- Front wall of a weatherproof camera pod; holds the window. Two pods a robot, 400 faces a year.
- Datum: the camera's line of sight, at this wall's back plane.
- It sits inside a tube whose inner outline is round above the axis with a radius of 61, and narrows to a keel 59 below.
- Four bosses in the tube carry M4 threads at (±50, 23) and (±44, -40), reached from the front only.
- The wall is bedded in sealant, against the tube all round and on the ends of the bosses; the screws hold it.
- Window: a disc 78 x 4, put in from behind and finishing level with the back plane. It seals on an O-ring 74 x 2 in front of it, which wants 20% of squeeze.
- A flat clamping ring behind takes M3 screws on an 87 circle, six evenly spaced from the top.
- The camera needs a clear opening of at least 70.
- Water jets, sun.

A jet of water must not get past the glass, so the seat's depth matters most. The recess behind is 78.4 across and 5.6 deep: 4 for the glass and 1.6 for the 2 mm cord, which squeezes it by 20%. I mill the face from 6061, cutting outline and recess from behind in one clamping, then the front in soft jaws.

At 10 mm thick, 4.4 remains as a lip in front of the O-ring. The opening is 72, so the lip is 3.2 wide, enough to back the whole cord. A 1 mm chamfer opens it toward the front.

The outline follows the tube with 0.2 of gap all round. Sealant must fill this gap without a break, or a jet gets in past the wall's edge; on the ends of the bosses it stops what comes through the screw holes. Four countersunk holes take M4 screws from the front. Six blind M3 threads from behind stop short of the front face, so they open no way for water; 2.8 mm of metal stands between them and the recess. Powder coat.

CAD program (build123d, mm):

```python
"""Pod face."""

import math
from functools import cache
from build123d import *

def ring(radius, count, start=0):
    """Places at even steps on a circle."""
    return [polar(radius, start + k * 360 / count) for k in range(count)]


def polar(radius, angle):
    return (radius * math.cos(math.radians(angle)), radius * math.sin(math.radians(angle)))


PITCH = {3: 0.5, 4: 0.7, 5: 0.8, 6: 1, 8: 1.25, 12: 1.5, 16: 2}
CORE = {3: 2.5, 4: 3.3, 5: 4.2, 6: 5, 8: 6.8, 12: 10.5}
CLEAR = {3: 3.4, 4: 4.5, 5: 5.5, 6: 6.6, 8: 9}
SINK = 2.24  # ISO 10642 head, in diameters
SMALL_THREAD = 6.5  # depth of blind M3 threads
POD_R = 64
POD_WALL = 3
POD_SIDE = -28
POD_KEEL = (37, -62)
POD_PORTS = [(50, 23), (-50, 23), (-44, -40), (44, -40)]
FACE_T = 10
WINDOW_D = 72
GLASS_BORE = 78.4
GLASS_SEAT = 5.6
WINDOW_SCREWS = ring(43.5, 6, 90)
POINT = 0.3  # length of a 118 degree drill point, in diameters


def section(profile):
    """A half section (r, z), to be revolved about z."""
    return Face(Wire.make_polygon([(r, 0, z) for r, z in profile]))


def drilled_depth(size, depth):
    """How deep the tap drill goes at its full diameter for a blind thread."""
    return depth + 2 * PITCH[size]


class Bore(BasePartObject):
    """A hole down from each place, plain or with a countersink (its diameter) or a counterbore (diameter, depth)."""

    def __init__(self, d, depth, sink=0, counterbore=None, point=False):
        mouth = [(sink / 2, 0), (d / 2, (d - sink) / 2)] if sink else [(d / 2, 0)]
        if counterbore:
            mouth = [(counterbore[0] / 2, 0), (counterbore[0] / 2, -counterbore[1]), (d / 2, -counterbore[1])]
        super().__init__(Solid.revolve(section([(0, 0), *mouth, (d / 2, -depth), (0, -depth - POINT * d * point)]), 360, Axis.Z), mode=Mode.SUBTRACT)


class BlindThread(BasePartObject):
    """A blind tapped hole down from each place."""

    def __init__(self, size, depth):
        core, end = CORE[size] / 2, drilled_depth(size, depth)
        profile = [(0, 0), (size / 2, 0), (size / 2, -depth), (core, -depth), (core, -end), (0, -end - 2 * POINT * core)]
        super().__init__(Solid.revolve(section(profile), 360, Axis.Z), mode=Mode.SUBTRACT)


FLIP = Rot(180, 0, 0)


def pod_outline(inset=0):
    """Round above the window's middle, a keel with two bevels below."""
    r, (kx, kz) = POD_R - inset, POD_KEEL
    bevel = Vector(POD_R - kx, POD_SIDE - kz).normalized()
    knee = POD_SIDE + inset * (1 - bevel.Y) / bevel.X
    keel = kx - inset * (1 - bevel.X) / bevel.Y
    with BuildSketch() as outline:
        with BuildLine():
            FilletPolyline((-r, 0), (-r, knee), (-keel, kz + inset), (keel, kz + inset), (r, knee), (r, 0), radius=9 - inset)
            ThreePointArc((r, 0), (0, r), (-r, 0))
        make_face()
    return outline.sketch


@cache
def make_pod_face():
    """Its back on z = 0."""
    with BuildPart() as face:
        extrude(pod_outline(POD_WALL + 0.2), FACE_T)
        with Locations(FLIP):
            Bore(WINDOW_D, FACE_T, counterbore=(GLASS_BORE, GLASS_SEAT))
        with Locations((0, 0, FACE_T)):
            Bore(WINDOW_D, 2, sink=WINDOW_D + 2)
            with Locations(*POD_PORTS):
                Bore(CLEAR[4], FACE_T, sink=SINK * 4)
        with Locations(*[Pos(*p) * FLIP for p in WINDOW_SCREWS]):
            BlindThread(3, SMALL_THREAD)
    return face.part


result = make_pod_face()
```
